A bought ball caster is too short for our robot, and something has to make up the difference so that the deck sits level.

Take the caster's vertical axis at floor level as datum. The caster's flange tops out at 25 mm: a 30 mm square with 3.4 mm holes on a 22 mm square. The deck's underside is at 53 mm, with holes in the same pattern. An M3 threaded rod with its nut, 6.4 mm over the corners, hangs from the deck 4 mm behind the axis and reaches down to 46 mm. It must stay free.

The skin passes 20 mm behind the axis. The caster carries 4 N standing, 11 N when the robot is thrown from full reverse into forward, and knocks when the robot drops back from a pitch. Make one a year, for dry indoor floors.

The gap is 53 - 25 = 28 mm, and the load is almost pure compression, so a printed PETG block serves. It is printed upright: the through bolts then squeeze the layers together and never pull them apart.

The outline repeats the caster's 30 mm square, with 4 mm corners concentric with the bolt holes, so the flange is backed to its edge and the skin stays clear.

A 20 mm bore runs right through. The hanging nut reaches 4 + 3.2 = 7.2 mm from the axis, so it has nearly 3 mm of room, and a plain through bore prints without a roof. It leaves 5 mm of wall at the sides and about 3.9 mm between bore and bolt holes. Over some 530 mm² of section, 11 N is nothing; the height is what matters.

The part in build123d (millimetres):

```python
"""Caster spacer. Origin: on the caster's axis, on top of its flange, 25 mm above the floor."""

from build123d import *

M3_HOLE = 3.4
BAND_Z = 27
SLOT_H = 20
SLOT_UP = 6
DECK_Z = BAND_Z + SLOT_UP + SLOT_H
CASTER_W = 30
CASTER_PITCH = 22
CASTER_H = 25
SPACER_H, SPACER_BORE = DECK_Z - CASTER_H, 20

with BuildPart() as spacer:
    with BuildSketch():
        RectangleRounded(CASTER_W, CASTER_W, (CASTER_W - CASTER_PITCH) / 2)
        Circle(SPACER_BORE / 2, mode=Mode.SUBTRACT)  # room for the rear rod's lock nut
        with GridLocations(CASTER_PITCH, CASTER_PITCH, 2, 2):
            Circle(M3_HOLE / 2, mode=Mode.SUBTRACT)
    extrude(amount=SPACER_H)

result = spacer.part
```
